Needed: the pivot under a turntable that carries 20 t and turns without limit, at up to about 4 turns a minute. Quantity 20 a year.

Heights run from the turntable plate's underside, downward negative.

- Plate: 25 mm bore on the axis, and six M10 screws on a 70 mm circle that reach 18.3 mm below the plate.
- Thrust bearing: top race 120 mm bore, 170 mm outside, from −10 to −22. It must be centred and loaded from above.
- A rubber dust seal, 188 mm across, sits round that race and needs a backing face at −10.
- Bush: 90.1 mm bore, from −49.25 to −149.25, greased.
- A retaining disc is held on the lower end by one M10 screw reaching 22 mm in. It must clear the bush's end by about 1 mm.
- Load: 200 kN down, up to 120 mm off the axis while a machine is being set down.

Three diameters do the work. A flange of 188 × 10 mm covers the race and backs the seal. A 119.97 mm seat centres the race over its 12 mm. Below it a ground journal of 89.97 mm runs in the bush.

A load 120 mm out stands beyond the bearing's mean radius of 72.5 mm, so the journal must hold 200 kN × 47.5 mm = 9.5 kN m. That bends it with about 133 MPa and presses the bush's ends with 6 × 9.5 kN m / (90 × 100²) = 63 MPa.

The journal ends at −150.25, which keeps the disc 1 mm clear. A pilot 10 mm high on top centres the plate. Six M10 threads, 21 mm deep, take its screws, and one of 26 mm takes the disc's.

It is turned from a sawn C45 billet. At 20 a year a forging would not repay its die.

The model, in OpenSCAD:

```openscad
// King pin.

$fn = 192;

LEAD = 0.8;  // lead-in chamfer of bores and shaft ends
SLIP = 0.03;  // a sliding fit, taken off the shaft
PITCH = 1.5;  // M10, ISO 261, coarse
LOAD_Z = 250;
PAD_T = 10;
PAD_Z = LOAD_Z - PAD_T;
TABLE_T = 31.75;
TABLE_Z = PAD_Z - TABLE_T;
THRUST = [120, 170, 39];  // 81224
THRUST_RACE = 12;
KING_FLANGE_D = 188;
KING_FLANGE_T = 10;
KING_D = 90;
KING_PILOT_D = 25;
KING_PILOT_L = 10;
KING_CIRCLE = 70;
KING_SCREW = 10;
KING_TAP = 21;
POT_Z0 = 59;
KING_L = TABLE_Z - POT_Z0 + 1;  // the retainer stays clear while the table tilts in its bush
END_SCREW = 10;
END_TAP = 26;
eps = 0.01;

pilot = KING_PILOT_D - SLIP;
seat = THRUST[0] - SLIP;
journal = KING_D - SLIP;
step = KING_FLANGE_T + THRUST_RACE;

// A hole down from z = 0, flat at the bottom.
module hole(d, depth) {
    translate([0, 0, -depth])
        cylinder(d = d, h = depth + eps);
}

module blind_thread(d, depth) {
    hole(d, depth);
    hole(d - PITCH, depth + 3 * PITCH);
}

module body() {
    rotate_extrude()
        polygon([
            [0, -KING_L],
            [journal / 2 - LEAD, -KING_L],
            [journal / 2, -KING_L + LEAD],
            [journal / 2, -step],
            [seat / 2 - LEAD, -step],
            [seat / 2, -step + LEAD],
            [seat / 2, -KING_FLANGE_T],
            [KING_FLANGE_D / 2, -KING_FLANGE_T],
            [KING_FLANGE_D / 2, 0],
            [pilot / 2, 0],
            [pilot / 2, KING_PILOT_L - LEAD],
            [pilot / 2 - LEAD, KING_PILOT_L],
            [0, KING_PILOT_L]
        ]);
}

difference() {
    body();
    for (a = [0:60:300])
        rotate([0, 0, a])
            translate([KING_CIRCLE / 2, 0, 0])
                blind_thread(KING_SCREW, KING_TAP);
    translate([0, 0, -KING_L])
        rotate([180, 0, 0])
            blind_thread(END_SCREW, END_TAP);
}
```
